Fingers in thin gloves need a grip on a steel rod that lifts hot blocks weighing 8 N. The same grip screws the rod in and out, with up to 300 N mm.

The rod is 8 mm across. Its last 11 mm belong to you, are knurled and have a groove 1.5 mm wide and 7 mm across in the middle. The far end of the rod can stand in a block at 130 °C, 50 mm away.

When stowed, the rod lies level in the rear wall of a case, 18 mm above the bench, and your part starts 1 mm off that wall. It should hide the 11 mm hole there, leave room for fingertips behind the grip, and stick out no more than 20 mm. It gets wiped with ethanol. Make 4,000 a year.

The bench limits the radius to less than 18 mm. I make the knob 30 mm across, which leaves 3 mm below it. At that size 300 N mm takes 20 N at the rim, and ten lobes keep gloved fingers from slipping.

It is moulded from glass-filled nylon directly over the rod. The plastic fills the groove, which holds the lifting load. The twist puts about 0.3 MPa of shear on the rod's surface; that grip is to be tested.

A hub about 14 mm across covers the hole in the wall and sets the lobed head 9 mm off it, so fingertips fit behind. The head is 7 mm thick and the whole knob 15 mm long, so it ends 16 mm from the wall. From behind, the head is cored 4 mm deep around the hub, which avoids a thick lump that would sink as it cools. The front is dished by 1 mm.

The model, in OpenSCAD:

```openscad
// Lifter knob. The hub's end lies on z = 0.

$fn = 96;

DRAFT = 1;
KNOB_D = 30;
KNOB_T = 7;
KNOB_LOBES = 10;
LOBE_R = 5.5;
DISH_D = 19;
DISH_DEPTH = 1;
KNOB_H = 15;
HUB_D = 14;
ROD_D = 8;
ROD_GRIP = 11;
ROD_GROOVE = 1.5;
NOTCH_R = 0.8;
RIM_R = 0.6;
CORE_R = 1;
eps = 0.01;

under = KNOB_H - KNOB_T;
ball = (pow(DISH_D, 2) / 4 + pow(DISH_DEPTH, 2)) / (2 * DISH_DEPTH);

// lobe and notch arcs meet on the line between their centres
pitch = 360 / KNOB_LOBES;
lobe_at = KNOB_D / 2 - LOBE_R;
notch_at = lobe_at * cos(pitch / 2)
    + sqrt(pow(LOBE_R + NOTCH_R, 2) - pow(lobe_at * sin(pitch / 2), 2));
spread = atan2(notch_at * sin(pitch / 2), notch_at * cos(pitch / 2) - lobe_at);
lobe_steps = 24;
notch_steps = 10;

function polar(r, a) = [r * cos(a), r * sin(a)];

// the lobed outline, moved inwards by inset
function outline(inset) = [
    for (i = [0 : KNOB_LOBES - 1])
        let (a = 90 + i * pitch)
        each concat(
            [for (j = [0 : lobe_steps])
                polar(lobe_at, a)
                + polar(LOBE_R - inset, a - spread + 2 * spread * j / lobe_steps)],
            [for (j = [1 : notch_steps - 1])
                polar(notch_at, a + pitch / 2)
                - polar(NOTCH_R + inset, a + spread + (pitch - 2 * spread) * j / notch_steps)]
        )
];

// drafted lobes with a rounded top edge
module lobes() {
    rim_steps = 12;
    rim_inset = (KNOB_T - RIM_R) * tan(DRAFT) + RIM_R / cos(DRAFT);
    // [inset, z] up the wall and over the rim
    wall = concat(
        [[0, under]],
        [for (i = [0 : rim_steps])
            let (a = DRAFT + (90 - DRAFT) * i / rim_steps)
            [rim_inset - RIM_R * cos(a), KNOB_H - RIM_R + RIM_R * sin(a)]]
    );
    n = len(outline(0));
    top = (len(wall) - 1) * n;
    polyhedron(
        points = [for (w = wall) for (p = outline(w[0])) [p[0], p[1], w[1]]],
        faces = concat(
            [[for (i = [0 : n - 1]) i]],
            [[for (i = [n - 1 : -1 : 0]) top + i]],
            [for (k = [0 : len(wall) - 2]) for (i = [0 : n - 1])
                let (a = k * n + i, b = k * n + (i + 1) % n)
                [a, a + n, b + n, b]]
        ),
        convexity = 10
    );
}

module dish() {
    arc = [for (a = [0 : 0.5 : 14])
        [ball * sin(a), KNOB_H - DISH_DEPTH + ball * (1 - cos(a))]];
    rotate_extrude()
        polygon(concat(arc, [[0, arc[len(arc) - 1][1]]]));
}

// cored from behind, around the tapered hub
module core() {
    roof = KNOB_H - 3;
    low = -2 * CORE_R;
    hub_slope = 0.3 / roof;
    core_slope = (12.3 - 12.1) / (roof - under);
    rotate_extrude()
        offset(r = CORE_R) offset(delta = -CORE_R)
            polygon([
                [HUB_D / 2 - hub_slope * (roof - low), low],
                [12.1 + core_slope * (roof - low), low],
                [12.1, roof],
                [HUB_D / 2, roof]
            ]);
}

// the knob is moulded on the knurled, grooved end
module lifter_rod_end() {
    r = ROD_D / 2;
    low = (ROD_GRIP - ROD_GROOVE) / 2;
    high = (ROD_GRIP + ROD_GROOVE) / 2;
    rotate_extrude()
        polygon([
            [0, -eps], [r, -eps], [r, low], [r - 0.5, low],
            [r - 0.5, high], [r, high], [r, ROD_GRIP], [0, ROD_GRIP]
        ]);
}

difference() {
    union() {
        lobes();
        cylinder(h = KNOB_H - 2.5, d = HUB_D + 2);
    }
    dish();
    core();
    lifter_rod_end();
}
```
